- Fastens the crank of a fluting machine to its roller and carries the whole turning load. It is undone by hand.
- Datum: a flat on the roller's hollow journal, 11 mm from the roller's axis. The screw points straight at that axis.
- Journal: 4 mm hole through the flat; the brass wall is 2.5 mm thick. A loose heating rod slides past inside.
- Crank hub: M6 thread from 0.5 to 8 mm above the flat.
- Neighbour: the frame's face is 10 mm to one side of the screw's axis.
- Load: 13.4 Nm about the roller's axis when the crank is shoved with the rollers jammed.
- Quantity: 3,000 a year.

Friction from a finger-tight screw would not hold 13.4 Nm, so the tip is a dog point that stands in the journal's hole. It is 3.95 mm across and 2.3 mm long, and ends 0.2 mm short of the bore, clear of the rod. Halfway down the dog the force is 13,400 / 9.85 = 1,360 N, or 111 MPa in shear. That calls for C45 steel.

The 6 mm shank forms a shoulder behind the dog, which clamps on the flat and takes out the rattle. The shank is 10 mm long, so the head stays 2 mm off the hub and the shoulder always seats first.

The head is a flat oval, 16 × 11 mm and about 3 mm thick. It sweeps 8 mm from the screw's axis and so passes the frame. The blank is forged, which gives the thin head without milling, then tumbled, turned, threaded and blackened.

The part in FreeCAD (millimetres):

```python
"""Thumb screw."""

import math

import FreeCAD as App
import Part
from FreeCAD import Vector

FORGE_DRAFT = 6
CLOSE = 0.05
DOG_D = 4
DOG_L = 2.3
THUMB_D = 6
THUMB_L = 10


def turned(profile):
    """A round piece about z, from its half section (radius, z)."""
    return Part.Face(profile).revolve(Vector(0, 0, 0), Vector(0, 0, 1), 360)


def slot(length, width, y):
    """A slot outline along x, at depth y."""
    x = (length - width) / 2
    r = width / 2
    z = THUMB_L + 6
    return Part.Wire([
        Part.LineSegment(Vector(-x, y, z + r), Vector(x, y, z + r)).toShape(),
        Part.Arc(Vector(x, y, z + r), Vector(x + r, y, z), Vector(x, y, z - r)).toShape(),
        Part.LineSegment(Vector(x, y, z - r), Vector(-x, y, z - r)).toShape(),
        Part.Arc(Vector(-x, y, z - r), Vector(-x - r, y, z), Vector(-x, y, z + r)).toShape(),
    ])


def thumb_head():
    depth = 3 / 2
    inset = 2 * depth * math.tan(math.radians(FORGE_DRAFT))
    half = Part.makeLoft([slot(16, 11, 0), slot(16 - inset, 11 - inset, -depth)], True, True)
    front = min(half.Faces, key=lambda f: f.CenterOfMass.y)
    half = half.makeFillet(1, front.Edges)
    oval = half.fuse(half.mirror(Vector(0, 0, 0), Vector(0, 1, 0)))

    # collar, its corner rounded
    radius = 2
    low = Vector(4, 0, THUMB_L)
    corner = Vector(3.8, 0, THUMB_L + 1.5)
    high = Vector(1, 0, THUMB_L + 5)
    down = (low - corner).normalize()
    up = (high - corner).normalize()
    angle = down.getAngle(up) / 2
    start = corner + down * (radius / math.tan(angle))
    middle = corner + (down + up).normalize() * (radius / math.sin(angle) - radius)
    end = corner + up * (radius / math.tan(angle))
    collar = Part.Wire([
        Part.LineSegment(Vector(0, 0, THUMB_L), low).toShape(),
        Part.LineSegment(low, start).toShape(),
        Part.Arc(start, middle, end).toShape(),
        Part.LineSegment(end, high).toShape(),
        Part.LineSegment(high, Vector(0, 0, THUMB_L + 5)).toShape(),
        Part.LineSegment(Vector(0, 0, THUMB_L + 5), Vector(0, 0, THUMB_L)).toShape(),
    ])
    return oval.fuse(turned(collar))


DOG_R = (DOG_D - CLOSE) / 2
THUMB_SHANK = [(0, -DOG_L), (DOG_R - 0.2, -DOG_L), (DOG_R, 0.2 - DOG_L), (DOG_R, 0), (THUMB_D / 2 - 0.4, 0), (THUMB_D / 2, 0.4), (THUMB_D / 2, THUMB_L)]

shank = Part.makePolygon([Vector(r, 0, z) for r, z in [*THUMB_SHANK, (0, THUMB_L), THUMB_SHANK[0]]])
screw = thumb_head().fuse(turned(shank)).removeSplitter()

result = screw
Part.show(result)
```
